A plug-in relay in a slim DIN rail socket gets its coil supply, 7.1 mA at 24 V DC, through two contacts on an upright circuit board, and 1,000,000 of these contacts are needed a year. Each takes its current from copper on the board's face, in the first 3 mm above a plastic shelf, and has to grip one relay pin that comes down just in front of that face, above the board; it must grip again after each relay change, in air of -40 to 60 °C. Measured up from the shelf, the board ends at 6.7 mm, the tip of the seated pin is at 8.2 mm and the underside of the relay bay's floor is at 10.7 mm; the pin is 0.5 mm thick and arrives through a hole 1.2 mm wide, and a rib stands 1.5 mm to one side of the pin's axis.

At 7.1 mA the contact hardly warms, so its shape follows from gripping the pin. The pin comes down beside the board's face, so a flat fork lying on that face reaches it without a bend. It is stamped from 0.4 mm phosphor bronze, which is springy and solders well once tinned.

The fork is 10.5 mm long, which leaves 0.2 mm under the bay's floor. Its solid tail, 3.3 mm high and 2.4 mm wide, is soldered to the board and stands on the shelf, which helps the solder to take the push of the pin.

The throat is 0.32 mm wide, so a 0.5 mm pin spreads each tine by 0.09 mm. The tines are 0.8 mm wide and free for about 5.9 mm: 3 x 110,000 x 0.017 x 0.09 / 5.9³ gives about 2.5 N each. The seated pin reaches 0.8 mm past the throat. With its rounded corners the mouth opens to about 1.5 mm, wider than the 1.2 mm hole above, so it catches a pin that arrives off centre.

The part in OpenSCAD (millimetres):

```openscad
// Coil contact.

$fn = 96;

CONTACT_T = 0.4;
CONTACT_W = 2.4;
CONTACT_L = 10.5;

function unit(v) = v / norm(v);

// Arc of radius b[2] that rounds the corner b between its neighbours a and c
function corner(a, b, c) =
    let (
        p = [b[0], b[1]],
        u = unit([a[0], a[1]] - p),
        v = unit([c[0], c[1]] - p),
        half_angle = acos(u * v) / 2,
        centre = p + unit(u + v) * b[2] / sin(half_angle),
        start = p + u * b[2] / tan(half_angle) - centre,
        from = atan2(start[1], start[0]),
        sweep = sign(u[1] * v[0] - u[0] * v[1]) * (180 - 2 * half_angle),
        steps = ceil($fn * abs(sweep) / 360)
    )
    [for (i = [0 : steps])
        let (angle = from + sweep * i / steps)
        centre + b[2] * [cos(angle), sin(angle)]];

// Outline of [x, y, corner radius] points
module profile(points) {
    n = len(points);
    polygon([
        for (i = [0 : n - 1])
            each corner(points[(i + n - 1) % n], points[i], points[(i + 1) % n])
    ]);
}

// A fork with a throat of 0.32 for a relay pin 0.5 thick
function fork_outline() =
    let (
        edge = CONTACT_W / 2,
        half = [
            [edge, 0, 0.3],
            [edge, CONTACT_L, 0.25],
            [0.6, CONTACT_L, 0.25],
            [0.16, 9.5, 0.3],
            [0.16, 9, 0.3],
            [0.4, 8.4, 0.3],
            [0.4, 3.3, 0.35]
        ]
    )
    concat(half, [for (i = [len(half) - 1 : -1 : 0]) [-half[i][0], half[i][1], half[i][2]]]);

module contact() {
    linear_extrude(height = CONTACT_T)
        profile(fork_outline());
}

contact();
```
